The finger piece of a module's wire handle; it also works the latch. The wire, 0.9 mm, crosses at x −15, z 1.7, jogged 0.4 forward in the middle (mm; x rearward from the head's back, z from the head's underside). It swings forward about an axis at x −15, z 12.95.

Below the wire lies a slider's tee: 5.0 wide, x −16.5…−15.05, z 0…0.7, on a neck 2.4 wide and 0.7 thick that runs rearward. Swinging out, the grip has to draw the tee forward with up to 16 N, then rise clear of it. Swinging back, it has to push the slider home by two arms; with the slider home, their tips stand at x −13.75, z 0.7…1.4, from 2.4 to 3.3 either side of the middle. If the slider has already been pushed home, the closing grip must ride over the tee and drop onto it. The base leaves a bay 10.8 wide, rear wall x −13.8. The plug's floor is overhead at z 4.2. Afterwards the handle takes a 12.5 N pull. 300,000 yearly.

I mould it in PA6 straight over the wire, so there is no joint to assemble, and the wire's jog keys it. The block is 9.6 mm wide and 2.55 high, 1.65 below the plug's floor.

Underneath is a recess for the tee, 5.5 mm wide and 0.8 high, open at the front and below. Its rear face stands 0.25 mm behind the tee and is split by a slot for the neck. That leaves 1.05 mm of tee on each side to pull on. Because the recess is open below, the swing lifts the grip off the tee.

The lower rear edge is cut to a 45° ramp, 0.55 mm high, which pushes a tee that is already home down and lets the grip pass. The ramp ends 0.15 mm below the slider's arms, so the flat rear face above it can push them home. Two 1 mm holes in the top are left by the pins that hold the wire in the mould.

The part in OpenSCAD (millimetres):

```openscad
// Grip.

$fn = 96;
eps = 0.01;

PLAY = 0.1;
WIRE = 0.9;
WIRE_R = 1.4;
BAIL_X = -15;
LEG_Y = 6.45;
BAR_Z = 1.7;
JOG = -0.4;  // the jog in the cross bar keys the grip
JOG_Y = 2.6;
GRIP_X0 = -16.5;
GRIP_X1 = -13.85;
GRIP_W = 9.6;
GRIP_H = 2.55;
GRIP_HOLE_Y = 3.3;
PULL_X = -14.8;
LASH = 0.25;
TEE_W = 5;
TEE_T = 0.7;
TEE_RAMP = 0.55;
NECK_W = 2.4;

// Stations [x, y, heading] along a bend; a negative r bends the other way
function bend(x, y, r, from, to, steps = 8) = [
    for (i = [0 : steps])
        let (a = from + (to - from) * i / steps)
        [x + r * cos(a), y + r * sin(a), a]
];

// Round wire through a list of stations, running towards -y
module wire(path, d, z) {
    n = $fn;
    last = len(path) - 1;
    polyhedron(
        points = [
            for (p = path, j = [0 : n - 1])
                let (t = 360 * j / n, u = d / 2 * cos(t))
                [p[0] + u * cos(p[2]), p[1] + u * sin(p[2]), z + d / 2 * sin(t)]
        ],
        faces = concat(
            [[for (j = [0 : n - 1]) j]],
            [
                for (i = [0 : last - 1], j = [0 : n - 1])
                    let (k = (j + 1) % n)
                    [i * n + k, i * n + j, (i + 1) * n + j, (i + 1) * n + k]
            ],
            [[for (j = [n - 1 : -1 : 0]) last * n + j]]
        )
    );
}

// The cross bar of the wire bail, which runs through the grip.
module bar() {
    a = atan(-JOG / JOG_Y);
    bend_x = BAIL_X - WIRE_R;
    bend_y = JOG_Y + WIRE_R * tan(a / 2);
    wire(
        concat(
            [[BAIL_X, LEG_Y, 0]],
            bend(bend_x, bend_y, WIRE_R, 0, -a),
            bend(BAIL_X + JOG + WIRE_R / cos(a), 0, -WIRE_R, -a, a),
            bend(bend_x, -bend_y, WIRE_R, a, 0),
            [[BAIL_X, -LEG_Y, 0]]
        ),
        WIRE, BAR_Z
    );
}

roof = TEE_T + PLAY;

module grip() {
    rotate([90, 0, 0])
        linear_extrude(GRIP_W, center = true)
            offset(r = 0.2) offset(delta = -0.2)
                translate([GRIP_X0, 0])
                    square([GRIP_X1 - GRIP_X0, GRIP_H]);
}

// Recess for the slider's tee and neck; the ramp behind it rides over a tee that has been pushed home
module tee() {
    translate([GRIP_X0 - eps, -TEE_W / 2 - LASH, -eps])
        cube([PULL_X - GRIP_X0 + eps, TEE_W + 2 * LASH, roof + eps]);
}

module ramp() {
    rotate([90, 0, 0])
        linear_extrude(TEE_W + 2 * LASH, center = true)
            polygon([
                [GRIP_X1 - TEE_RAMP - eps, -eps],
                [GRIP_X1 + eps, -eps],
                [GRIP_X1 + eps, TEE_RAMP + eps]
            ]);
}

module neck() {
    translate([PULL_X - eps, -NECK_W / 2 - LASH, -eps])
        cube([GRIP_X1 - PULL_X + 2 * eps, NECK_W + 2 * LASH, roof + eps]);
}

// left by the pins that hold the wire in the mould
module pins() {
    for (y = [GRIP_HOLE_Y, -GRIP_HOLE_Y])
        translate([BAIL_X, y, BAR_Z + 0.3])
            cylinder(r = 0.5, h = GRIP_H - BAR_Z - 0.3 + eps);
}

difference() {
    grip();
    tee();
    ramp();
    neck();
    pins();
    bar();
}
```
